On overload, this strip must bend and push a breaker's trip bar. It carries its pole's current, 15 A, and must survive short circuits. Positions are in mm from the centre of the heater's collar, on the heater's face: x right, y toward the trip bar, z forward.

- Heater: a 12 wide foot in series with the strip, which it warms at the root. Its collar is 4.5 across and 1.2 high.
- Trip bar: its pad is at y -0.3, z 47.5, and needs 1.1 of push. The trip point, between 15 and 20 A, is set with an M2 x 10 screw.
- Magnet: surrounds the strip up to z 43, its back at y -10. Touching it would bypass the strip. Inside it, x from -6.9 to 6.7 is free.
- Braid: 5 mm² copper, its flat end 5 wide with a 4.5 lap, leaves toward +y on the right. Welding tongs reach only beyond z 45.
- 180,000 a year.

Sensitivity asks for a thin strip and short circuits ask for a thick one. Since a heater warms the root, I can choose thick: 12 x 1.5 mm. Half that section would warm four times as much in the same fault. I estimate about 1.9 mm of movement at 20 A, to be tested.

The part is stamped from clad strip and bent at the root. The side that expands more is the upright's back and the foot's underside. The other way round, the strip would bend away from the trip bar and an overload would not trip the breaker. So the first part off each coil is warmed, and its upright must lean over the foot. The foot is projection welded to the heater, with a 4.65 mm hole over the collar. Flat on flat, the welding current would spread over the whole foot and not weld it soundly, so four projections stand on its underside, 2.5 mm across and 0.6 mm high, at x ±3.8, y ±3.5. They collapse in the weld, and the foot settles onto the heater. The upright stands 1.5 mm off the magnet's back.

The M2 screw sits in a tapped collar 0.8 mm high, which makes 2.3 mm of thread where the sheet alone gives 1.5.

At the free end a flag turns right and then toward the trip bar, so the braid leaves in its own direction. The flag starts 2 mm beyond the magnet. It is 13 mm wide, no narrower than the strip, and a 3 mm radius at the corner spreads the current.

CAD program (OpenSCAD, mm):

```openscad
// Bimetal. The axes run as in the brief, but from another origin:
// the centre of the heater's collar, on the heater's face, is at [0, LOAD_SCREW, BIMETAL_ROOT] = [0, 37.5, 9].
// Clad strip: the side that expands more is the upright's back and the foot's underside.

$fn = 96;
EPS = 0.01;

HEATER_T = 1.5;
HEATER_Z = 7.5;
LOAD_SCREW = 37.5;
LOAD_FOOT = 43;
BIMETAL_W = 12;
BIMETAL_T = 1.5;
BIMETAL_Y = 29;
BIMETAL_TOP = 67;
CALIBRATION_Z = 56.5;
BIMETAL_COLLAR_H = 0.8;
BIMETAL_ROOT = HEATER_Z + HEATER_T;
// the bimetal's weld flag is no narrower than the strip, and stands 2 clear of the magnet yoke
FLAG_X = 12;
FLAG_Y = 37;
FLAG_Z = 54;
PLAY = 0.15;
BACK_SCREW = [3, 6, 5.6, 2.4];
CALIBRATION_SCREW = [2, 10, 4, 1.6];
// weld projections under the foot, placed from the centre of the heater's collar; they collapse in the weld
PROJECTION_X = 3.8;
PROJECTION_Y = 3.5;
PROJECTION_D = 2.5;
PROJECTION_TIP = 1;
PROJECTION_H = 0.6;

y = BIMETAL_Y + BIMETAL_T / 2;
z = BIMETAL_ROOT + BIMETAL_T / 2;

// A rectangle with its corner at the origin rounded.
module rounded(size, r) {
    hull() {
        translate([r, r]) circle(r);
        translate([r, 0]) square([size[0] - r, size[1]]);
        translate([0, r]) square([size[0], size[1] - r]);
    }
}

// The section of a strip with a square bend, its outer corner at the origin.
module bent(size, thickness, radius) {
    difference() {
        rounded(size, radius + thickness);
        translate([thickness, thickness]) rounded(size, radius);
    }
}

// What lies between a square corner at the origin and its fillet, towards -x and -y.
module corner(r, height) {
    linear_extrude(height, center = true)
        translate([-r, -r])
            difference() {
                square(r + EPS);
                circle(r);
            }
}

module strip() {
    rotate([90, 0, 90])
        linear_extrude(BIMETAL_W, center = true)
            translate([BIMETAL_Y, BIMETAL_ROOT])
                bent([LOAD_FOOT - BIMETAL_Y, BIMETAL_TOP - BIMETAL_ROOT], BIMETAL_T, BIMETAL_T);
}

module flag() {
    translate([FLAG_X + BIMETAL_T / 2, BIMETAL_Y, FLAG_Z])
        mirror([1, 0, 0])
            linear_extrude(BIMETAL_TOP - FLAG_Z)
                bent([FLAG_X + BIMETAL_T / 2, FLAG_Y - BIMETAL_Y], BIMETAL_T, BIMETAL_T);

    // spreads the current where it turns into the flag
    translate([BIMETAL_W / 2, y, FLAG_Z])
        rotate([90, 0, 0]) mirror([1, 0, 0]) corner(3, BIMETAL_T);
}

module rounded_ends() {
    cut = BIMETAL_T + 2 * EPS;

    // top
    translate([-BIMETAL_W / 2, y, BIMETAL_TOP])
        rotate([90, 0, 0]) mirror([1, 0, 0]) corner(1, cut);

    // foot
    for (side = [0, 1])
        mirror([side, 0, 0])
            translate([BIMETAL_W / 2, LOAD_FOOT, z]) corner(1, cut);

    // flag
    translate([FLAG_X, FLAG_Y, BIMETAL_TOP])
        rotate([90, 0, 90]) corner(1, cut);
    translate([FLAG_X, FLAG_Y, FLAG_Z])
        rotate([90, 0, 90]) mirror([0, 1, 0]) corner(1, cut);
}

// Four cones that point down from a level: the weld projections, or the dimples above them.
module projections(level) {
    for (across = [-PROJECTION_X, PROJECTION_X], along = [-PROJECTION_Y, PROJECTION_Y])
        translate([across, LOAD_SCREW + along, level - PROJECTION_H])
            cylinder(d1 = PROJECTION_TIP, d2 = PROJECTION_D, h = PROJECTION_H + EPS);
}

difference() {
    union() {
        strip();
        flag();
        projections(BIMETAL_ROOT);

        // the drawn collar of the calibration screw
        translate([0, y, CALIBRATION_Z])
            rotate([-90, 0, 0])
                cylinder(d = CALIBRATION_SCREW[0] + BIMETAL_T, h = BIMETAL_T / 2 + BIMETAL_COLLAR_H);
    }

    rounded_ends();

    // dimples that the punch leaves above the weld projections
    projections(BIMETAL_ROOT + BIMETAL_T);

    // over the heater's collar
    translate([0, LOAD_SCREW, z])
        cylinder(d = BACK_SCREW[0] + HEATER_T + PLAY, h = BIMETAL_T + 2 * EPS, center = true);

    translate([0, BIMETAL_Y + BIMETAL_T, CALIBRATION_Z])
        rotate([-90, 0, 0])
            cylinder(d = CALIBRATION_SCREW[0], h = 2 * (BIMETAL_T + BIMETAL_COLLAR_H), center = true);
}
```
